- One of two uprights that carry a fall-arrest crossbar over a treadmill patient, from the machine's front end.
- Datum: the floor under the upright's foot. Distances are back toward the patient, and up.
- Foot: stands against a vertical plate that spans 92 to 232 up, its face 30 back.
- A strut clamp for 60 tube holds it 123 back and 932 up, where it leans back 19 degrees.
- The crossbar's stub joins 1376 back and 2277 up, leaning 64 degrees from upright. Its spigot is 49.5 in diameter and 115 long, with M6 threads underneath, 45 and 95 from its shoulder. An M4 earth screw is needed near the joint.
- Proof load on this upright: 2400 N, 1515 back and 2286 up, straight down or 14 degrees further back. No lasting bend.
- 100 a year.

With the pull leaning back 14 degrees, the moment at the strut clamp is 4.0 kN m. In 60 tube a wall of 3 would see about 550 MPa. A wall of 8 has 15,070 mm³ and sees 267, which S355 takes without a lasting bend.

One arc of R 2250 through 64 degrees passes the clamp and arrives at the stub's angle, so the tube is rolled at a single setting. It has 95 straight at the foot and 125 at the top. The top must be straight because it is bored to 50, 118 deep, for the spigot. The bore leaves a wall of 5, but the moment there is only 0.6 kN m, or 55 MPa.

Two 6.6 holes underneath, 45 and 95 from the end, meet the spigot's threads. An M4 thread on top, 20 from the end, takes the earth screw.

The model, in CadQuery:

```python
"""Left bow, the upright on the left. The origin is the centre of its lower end, 105 above the floor; z is up, and back toward the patient is -y."""

import math
import cadquery as cq

TUBE_D = 60
ARCH_WALL = 8
ARCH_LOW = 105
ARCH_KNEE = 200
ARCH_R = 2250
ARCH_TURN = 64
ARCH_TAIL = 125
STUB_SCREWS = (45, 95)
SOCKET_D, SOCKET_L = 50, 118  # the bows' ends are bored for the stubs
EARTH_BACK = 20
CLEAR = {3: 3.4, 4: 4.5, 5: 5.5, 6: 6.6, 8: 9, 10: 11, 12: 13.5}


def polar(centre, radius, angle):
    return centre[0] + radius * math.cos(math.radians(angle)), centre[1] + radius * math.sin(math.radians(angle))


def slant(angle):
    """The direction in the side view at that angle over forward."""
    return (0, *polar((0, 0), 1, angle))


def facing(point, way):
    """A workplane whose z points along way: a screw's head looks that way."""
    return cq.Workplane(cq.Plane(origin=point, xDir=(1, 0, 0), normal=way))


def rolled_tube(d, wall, lead, radius, angle, tail):
    """A tube that starts at the origin along z, and curves toward -y."""
    centre = (-radius, lead)
    end = polar(centre, radius, angle)
    path = (
        cq.Workplane("YZ")
        .lineTo(0, lead)
        .threePointArc(polar(centre, radius, angle / 2), end)
        .lineTo(*polar(end, tail, 90 + angle))
    )
    return cq.Workplane("XY").circle(d / 2).circle(d / 2 - wall).sweep(path)


def on_bow(angle, out=0.0, along=0.0):
    """A point beside a bow, in the bow's own coordinates: out from its centre line, and along its tangent."""
    return (0, *polar(polar((-ARCH_R, ARCH_KNEE - ARCH_LOW), ARCH_R + out, angle), along, 90 + angle))


bow = rolled_tube(TUBE_D, ARCH_WALL, ARCH_KNEE - ARCH_LOW, ARCH_R, ARCH_TURN, ARCH_TAIL)

# the socket ends in the drill's point
socket = (
    cq.Workplane(cq.Plane(origin=on_bow(ARCH_TURN, 0, ARCH_TAIL), xDir=slant(ARCH_TURN), normal=(1, 0, 0)))
    .polyline([(0, 0), (SOCKET_D / 2, 0), (SOCKET_D / 2, -SOCKET_L), (0, -SOCKET_L - 0.3 * SOCKET_D)])
    .close()
    .revolve(360, (0, 0), (0, 1))
)
bow = bow.cut(socket)

for s in STUB_SCREWS:
    screw = facing(on_bow(ARCH_TURN, -TUBE_D / 2, ARCH_TAIL - s), slant(180 + ARCH_TURN))
    bow = bow.cut(screw.circle(CLEAR[6] / 2).extrude(-8))

earth = facing(on_bow(ARCH_TURN, TUBE_D / 2, ARCH_TAIL - EARTH_BACK), slant(ARCH_TURN))
bow = bow.cut(earth.circle(4 / 2).extrude(-8))

result = bow
```
